- One of two mast panels of a toy forklift; guides the fork carriage. 6,000 a year, indoors.
- Datum: mast centre at deck top; u forward, v up, mm. Neighbours are 3 thick.
- Deck ends at u −17. Slots: 10.25 long at u −71, 19.25 at −46.7; open slot from −30.1 forward.
- Chassis panel below, u −25.7 to −22.7, notched down to v −21.75.
- Two carriage plates, 32 high, at u ±9, travel between v −20.5 and 58.5.
- Rear plate, u −12: tabs 10 at v 87.5, 136.5. Tie, u −20.2: tabs 10 at v 14.5, 42.5.
- Front plate from u 17: slots 9.25 at v 77.5, 136.5.
- Cab key, waist 9 × 3, at u −46.7, v 6.
- Clear cylinder inside, v 64 to 149: keep it visible.
- Loads: the rear carriage plate lands with 16.5 N, the front one with 5.5 N; forward push 1 N.

The mast stands wholly ahead of the deck, so it needs an arm back to it. I cut mast and brace as one 3 mm MDF panel by laser, which saves a joint where the bending is greatest. The brace slopes at 35 degrees and stands on the deck back to u −80.5. Its two feet pass through, with notches for a rubber band below.

Two guide slots, 3.5 × 88 mm, give the carriage plates 0.5 mm of play. Their lower ends are the stop. A cross slot in the foot leaves a 2.8 mm web under them. It bridges only the 3.5 mm of each guide slot, since the strip between the slots hangs from the mast above and holds its other end. As a simple beam it sees 16.5 × 3.5 / 4 / 3.85 mm³ = 3.75 MPa, about a sixth of what thin MDF bears. The strip ahead of the front slot is 6.25 mm wide and sees about 1 MPa.

The mast is 34 mm deep and ends at v 153.5, above the cylinder. Lattice windows in its upper part show the water moving.

CAD program (build123d, mm):

```python
"""Mast side.

Stations in the program are measured forward from the rear axle (X) and up from the floor (Z).
The finished part has its origin at the mast's centre at deck top, which is X 163, Z 51.5.
"""

from math import radians, tan
from build123d import *

BOARD = 3
HALF = BOARD / 2
PLAY = 0.25  # of a tab in its slot
EASE = PLAY / 2  # a tab's root reaches this far into its own panel, so that the two join
TAB, WIDE_TAB, FRONT_TAB = 10, 19, 9
NOTCH, TAB_HEAD, HEAD_R = 2, 1.5, 0.5  # a band lies in the notches under a tab's head
BAND_WIDE = 1.5
CORNER_R = 2
SIDES = (-1, 1)
MEMBER_X = (-23.8, 138.8)
DECK_TOP = 51.5
KEY_X, KEY_Z = (40.5, 116.3), 57.5
KEY_WAIST = 9
MAST_X, MAST_DEEP, MAST_Z, MAST_R = 163, 34, (22.5, 205), 6
MAST_REAR, MAST_FRONT = MAST_X - MAST_DEEP / 2, MAST_X + MAST_DEEP / 2
GUIDE_PITCH, GUIDE_WIDE, GUIDE_Z = 18, 3.5, (31, 119)
GUIDE_X = (MAST_X - GUIDE_PITCH / 2, MAST_X + GUIDE_PITCH / 2)
FOOT_SLOT_LONG, FOOT_SLOT_Z = 25, 26.6  # a slot across the mast's foot, closed at both ends
BRACE_TOE, BRACE_TOE_R, BRACE_ANGLE, BRACE_DEEP = (82.5, 66.2), 4, 35, 8.3
BRACE_WINDOW_X, BRACE_WINDOW_Z, BRACE_WINDOW_R = (88.5, 106.5, 136), (59.5, 67), 1
MAST_FEET = ((92, TAB), (KEY_X[1], WIDE_TAB))
SPUR_X, SPUR_Z = 133, 30  # the mast's foot laps into the front cross member
TIE_X = 142.8
TIE_TAB_Z = (66, 94)
LATTICE_WIDE, LATTICE_HIGH, LATTICE_PITCH = 15, 10.2, 17
LATTICE_Z, LATTICE_BOTTOM, LATTICE_R, LATTICE_LOW_R = 162.4, 138.3, 1, 0.7
REAR_PLATE_X, REAR_TAB_Z = 151, (139, 188)
FRONT_TAB_Z = (129, 188)
ABOVE = (Align.CENTER, Align.MIN)
DOWN = 180
RIGHT = 270


def middle(pair):
    return (pair[0] + pair[1]) / 2


def span(pair):
    return pair[1] - pair[0]


def datum(u, v):
    """A sketch plane on which the station (u, v) is the piece's origin."""
    return Plane(origin=(-u, -v, 0))


class Outline(BaseSketchObject):
    """A polygon through corners (u, v), or (u, v, radius) where the corner is rounded."""

    def __init__(self, *corners, rotation=0, mode=Mode.ADD):
        with BuildSketch() as shape:
            Polygon(*[corner[:2] for corner in corners], align=None)
            for u, v, radius in (corner for corner in corners if len(corner) == 3):
                fillet(shape.vertices().sort_by_distance((u, v, 0))[0], radius)
        super().__init__(shape.sketch, rotation, None, mode)


class BandTab(BaseSketchObject):
    """A tab that stands proud, with a head over the notches in which a rubber band lies."""

    def __init__(self, wide, way, left=NOTCH, right=NOTCH):
        top = BOARD + BAND_WIDE + TAB_HEAD
        with BuildSketch() as shape:
            Outline((-wide / 2, -EASE), (wide / 2, -EASE), (wide / 2, top, HEAD_R), (-wide / 2, top, HEAD_R))
            for side, deep in zip(SIDES, (left, right)):
                if deep:
                    with Locations((side * (wide - deep) / 2, BOARD)):
                        Rectangle(deep, BAND_WIDE, align=ABOVE, mode=Mode.SUBTRACT)
        super().__init__(shape.sketch, way, None, Mode.ADD)


class Slot(BaseSketchObject):
    """The slot for a tab of that width."""

    def __init__(self, wide, angle=0, play=PLAY):
        with BuildSketch() as shape:
            Rectangle(wide + play, BOARD + play)
        super().__init__(shape.sketch, angle, None, Mode.SUBTRACT)


def lattice():
    """Three pairs of triangles, two diamonds between them, and a half diamond at each end."""
    w, h, r = LATTICE_WIDE / 2, LATTICE_HIGH / 2, LATTICE_R
    low = LATTICE_BOTTOM - (LATTICE_Z - 1.5 * LATTICE_PITCH)
    low_w = w * (h - low) / h
    with BuildSketch() as windows:
        with GridLocations(0, LATTICE_PITCH, 1, 3):
            Outline((0, 0, r), (w, -h, r), (w, h, r))
        mirror(about=Plane.YZ)
        with GridLocations(0, LATTICE_PITCH, 1, 2):
            Outline((w, 0, r), (0, h, r), (-w, 0, r), (0, -h, r))
        with Locations((0, 1.5 * LATTICE_PITCH)):
            Outline((w, 0, r), (-w, 0, r), (0, -h, r))
        with Locations((0, -1.5 * LATTICE_PITCH)):
            Outline((low_w, low, LATTICE_LOW_R), (0, h, r), (-low_w, low, LATTICE_LOW_R))
    return windows.sketch


(foot, top), (toe_x, toe_z) = MAST_Z, BRACE_TOE
(window_rear, step_x, window_front), (window_low, step_z) = BRACE_WINDOW_X, BRACE_WINDOW_Z
heel = MEMBER_X[1] + HALF

def brace(x):
    return toe_z + (x - toe_x) * tan(radians(BRACE_ANGLE))

window = [(window_rear, window_low), (step_x, window_low), (step_x, step_z), (window_front, step_z), *[(x, brace(x) - BRACE_DEEP) for x in (window_front, window_rear)]]
windows = lattice()
with BuildPart() as part:
    with BuildSketch(datum(MAST_X, DECK_TOP)):
        Outline((MAST_FRONT, foot, CORNER_R), (MAST_FRONT, top, MAST_R), (MAST_REAR, top, MAST_R), (MAST_REAR, brace(MAST_REAR), MAST_R), (toe_x, toe_z, BRACE_TOE_R),
                (toe_x, DECK_TOP), (SPUR_X, DECK_TOP), (SPUR_X, SPUR_Z, CORNER_R), (heel, SPUR_Z), (heel, foot, CORNER_R))
        Outline(*[(x, z, BRACE_WINDOW_R) for x, z in window], mode=Mode.SUBTRACT)
        for x, wide in MAST_FEET:
            with Locations((x, DECK_TOP)):
                BandTab(wide, DOWN)
        with Locations([(MAST_FRONT, z) for z in FRONT_TAB_Z]):
            BandTab(FRONT_TAB, RIGHT)
        with Locations([(x, middle(GUIDE_Z)) for x in GUIDE_X]):
            Rectangle(GUIDE_WIDE, span(GUIDE_Z), mode=Mode.SUBTRACT)
        with Locations([(REAR_PLATE_X, z) for z in REAR_TAB_Z], [(TIE_X, z) for z in TIE_TAB_Z]):
            Slot(TAB, 90)
        with Locations((MAST_X, FOOT_SLOT_Z)):
            Slot(FOOT_SLOT_LONG)
        with Locations((KEY_X[1], KEY_Z)):
            Slot(KEY_WAIST)
        with Locations((MAST_X, LATTICE_Z)):
            add(windows, mode=Mode.SUBTRACT)
    extrude(amount=BOARD)

result = part.part
```
